Guests take hot plates from this shelf, which hangs between two pillars of a serving robot and carries 10 kg. An aluminium beam 40 mm wide and 15 mm high runs along x from pillar to pillar; take the middle of its top as datum. Under the beam lies a round metal plate of 203 mm radius and 3 mm thickness, with its top at z = −15, through which 3.5 mm screws come up at radius 165, at 45°, 90° and 135° to each side of x. The pillar faces stand at x = ±204.5 and have screw heads at y = ±38, z = −7.5. A loose silicone mat, 2 mm thick, 196 mm in radius and cut straight at x = 130, must lie in it without sliding; spills must not run through, nothing may stand out past the robot's body, 232 mm in radius, and 1,000 are needed a year.

The metal plate carries the 10 kg, so the shelf has to pass the load down, look clean and hold liquid. It is moulded in PC-ABS, which stands hot dishes better than plain ABS, with walls of 2.5 mm.

The tray is sunk 3 mm, so the 2 mm mat lies below the rim and cannot slide. Its floor is unbroken: the six screws end in blind bosses underneath. Ribs 15 mm deep stand beside the beam and rest on the plate, so the floor is held up beyond the beam.

The outline is a circle of 211 mm radius, flattened at both pillars to leave about 1 mm. The rim hangs 27 mm down and hides plate and screw heads. At each pillar it is cut away over about 87 mm, to let the beam and the pillar's screw heads through. All walls lean 0.6° or more, and the mould opens straight up and down.

CAD program (CadQuery, mm):

```python
"""Middle shelf. z = 0 is the top of its rim, 5.5 above the middle of the beam's top."""

import math
import cadquery as cq

SIDES = (1, -1)


def rise(run, angle):
    return run * math.tan(math.radians(angle))


def polar(radius, angle):
    return radius * math.cos(math.radians(angle)), radius * math.sin(math.radians(angle))


WALL = 2.5
DRAFT = 1
LONG_DRAFT = 0.6  # on the tall polished walls
SEAM = 0.5
RIB_T = 1.3
BOSS_D, PILOT_D = 7, 2.8  # for 3.5 thread-forming screws
PILLAR_X = 204.5  # place of the inner face
PILLAR_SCREW_Y = 38
SHELF_R = 211
MIDDLE_H = 27
TRAY_R = 197
TRAY_DEPTH = 3
MAT_FLAT_X = 130
NOSE_H = 54
SHELF_SCREW_R = 165
SHELF_SCREW_ANGLES = (45, 90, 135, 225, 270, 315)
BEAM_W = 40
BEAM_H = 15


def core_pin(diameter, depth):
    """A moulded hole, diameter wide at its mouth on z = 0."""
    return cq.Solid.makeCone(diameter / 2, diameter / 2 - rise(depth, LONG_DRAFT), depth)


def boss(diameter, length):
    """A screw boss with its tip on z = 0, widening up to the wall that carries it."""
    return cq.Solid.makeCone(diameter / 2, diameter / 2 + rise(length, LONG_DRAFT), length)


def rib(length, height, thickness=RIB_T):
    """A rib along y that hangs from z = 0."""
    spread = 2 * rise(height + 1, LONG_DRAFT)
    return (
        cq.Workplane("XY", origin=(0, 0, -height))
        .rect(thickness, length)
        .workplane(offset=height + 1)
        .rect(thickness + spread, length + spread)
        .loft()
    )


def shelf_outline(inset, z):
    """A shelf seen from above: round, flat against a pillar."""
    flat = PILLAR_X - 1 - inset
    return (
        cq.Sketch()
        .circle(SHELF_R - inset)
        .rect(2 * flat, 3 * SHELF_R, mode="i")
        .moved(cq.Location(cq.Vector(0, 0, z)))
    )


def tray_outline(margin, z):
    """The tray seen from above: round, with one flat for the mat."""
    return (
        cq.Sketch()
        .circle(TRAY_R + margin)
        .push([(MAT_FLAT_X + 1 + margin + SHELF_R / 2, 0)])
        .rect(SHELF_R, 3 * SHELF_R, mode="s")
        .reset()
        .moved(cq.Location(cq.Vector(0, 0, z)))
    )


def shelf_body(inset, depth):
    """A shelf as a solid that hangs from z = 0."""
    body = (
        cq.Workplane("XY")
        .placeSketch(
            shelf_outline(inset - rise(inset + depth, LONG_DRAFT), -inset - depth),
            shelf_outline(inset - rise(inset, LONG_DRAFT), -inset),
        )
        .loft()
    )
    if not inset:
        body = body.faces(">Z").edges().fillet(2)
    tray = (  # the tray that takes the mat
        cq.Workplane("XY")
        .placeSketch(
            tray_outline(inset / 2, -inset - TRAY_DEPTH),
            tray_outline(inset / 2 + rise(TRAY_DEPTH + 1, 30), -inset + 1),
        )
        .loft()
    )
    return body.cut(tray)


def shelf_reliefs():
    """What is cut from a shelf's rim: ways for the beam."""
    return (
        cq.Workplane("XY", origin=(0, 0, -NOSE_H - 1))
        .pushPoints([(s * PILLAR_X, 0) for s in SIDES])
        .rect(12, 2 * PILLAR_SCREW_Y + 12)
        .extrude(NOSE_H + 1 - TRAY_DEPTH - WALL, taper=DRAFT)
    )


SHELF_SCREWS = [polar(SHELF_SCREW_R, a) for a in SHELF_SCREW_ANGLES]
plate = TRAY_DEPTH + WALL + BEAM_H

ceiling = -TRAY_DEPTH - WALL
part = shelf_body(0, MIDDLE_H).cut(shelf_body(WALL, MIDDLE_H)).cut(shelf_reliefs())

for s in SIDES:  # ribs each side of the beam
    for x in (-100, -35, 35, 100):
        reach = math.sqrt((TRAY_R - 8) ** 2 - x * x) - BEAM_W / 2 - SEAM
        part = part.union(
            rib(reach, BEAM_H).translate((x, s * (BEAM_W / 2 + SEAM + reach / 2), ceiling))
        )

# blind bosses, which leave the tray's floor whole
screws = cq.Workplane("XY", origin=(0, 0, -plate)).pushPoints(SHELF_SCREWS)
part = part.union(screws.eachpoint(boss(BOSS_D, plate + ceiling + 0.5)))
part = part.cut(screws.eachpoint(core_pin(PILOT_D, BEAM_H)))

result = part
```
